- Two cheeks of an aluminium body carry swinging jaws between them. An M3 screw ties the cheeks, and this part must keep it from pinching the jaws.
- Untied, the cheeks stand 12.2 mm apart; the jaws are 12.05 mm thick and need 0.05 to 0.15 mm of side play.
- Front cheek: a counterbore 6.2 mm across and 5.1 mm deep, then a 4.7 mm hole.
- Back cheek: a seat 4.7 mm across and 0.8 mm deep, with the M3 thread behind it.
- From the counterbore's floor to the seat's floor is 14.3 mm, within 0.02 mm.
- The screw's head, 5.5 mm across and 3 mm high, must end below the front face. Torque 0.4 N m.
- A wide-open jaw comes within 2.8 mm of the screw's axis.
- It must go in from the front; 4,000 a year.

The part is a stop for the screw, so its length matters most. It is 14.27 mm under the flange, within 0.015 mm. The screw draws the cheeks in by 0.03 mm until the tip lands, which leaves 12.2 − 0.03 − 12.05 = 0.12 mm of side play.

A flange 6 mm across and 0.8 mm thick bears on the counterbore's floor and holds the front cheek in. The screw's head then sits 1.3 mm below the face. The sleeve is 4.6 mm across, which passes the front hole and leaves 0.5 mm to a wide-open jaw. Its bore is 3.2 mm, for the M3 screw.

At 0.4 N m the screw pulls about 670 N. The tip's ring, 3.2 to 4.0 mm across, puts that on the aluminium seat at about 150 MPa. Turning from free-cutting bar suits the round shape and the close length, and blackening protects it under grease.

CAD program (build123d, mm):

```python
"""Spacer. Its flange, on z = 0, holds the front cheek in; its tip stops in the back cheek, so that the tie screw can't pinch the jaws."""

from build123d import *

BODY_T = 25
EDGE_BREAK = 0.3
SLOT_W = 12.2
TIE_HEAD_SUNK = 1.3
SPACER_SEAT_L = 0.8
SPACER_D = 4.6
SPACER_BORE, SPACER_PLAY, FLANGE_D, FLANGE_T, FLANGE_BREAK = 3.2, 0.03, 6, 0.8, 0.1
TIE_HEAD_H = 3
TIE_HEAD_Y = TIE_HEAD_SUNK + TIE_HEAD_H - BODY_T / 2
FLANGE_Y, SPACER_SEAT_Y = TIE_HEAD_Y + FLANGE_T, SLOT_W / 2 + SPACER_SEAT_L
SPACER_L = SPACER_SEAT_Y - FLANGE_Y - SPACER_PLAY
UP = (Align.CENTER, Align.CENTER, Align.MIN)
DOWN = (Align.CENTER, Align.CENTER, Align.MAX)

with BuildPart() as spacer:
    Cylinder(FLANGE_D / 2, FLANGE_T, align=UP)
    chamfer(spacer.edges().filter_by(GeomType.CIRCLE), FLANGE_BREAK)
    Cylinder(SPACER_D / 2, SPACER_L, align=DOWN)
    chamfer(spacer.edges().sort_by(Axis.Z)[0], EDGE_BREAK)
    with Locations((0, 0, FLANGE_T)):
        CounterSinkHole(SPACER_BORE / 2, SPACER_BORE / 2 + EDGE_BREAK, FLANGE_T + SPACER_L, 90)

result = spacer.part
```
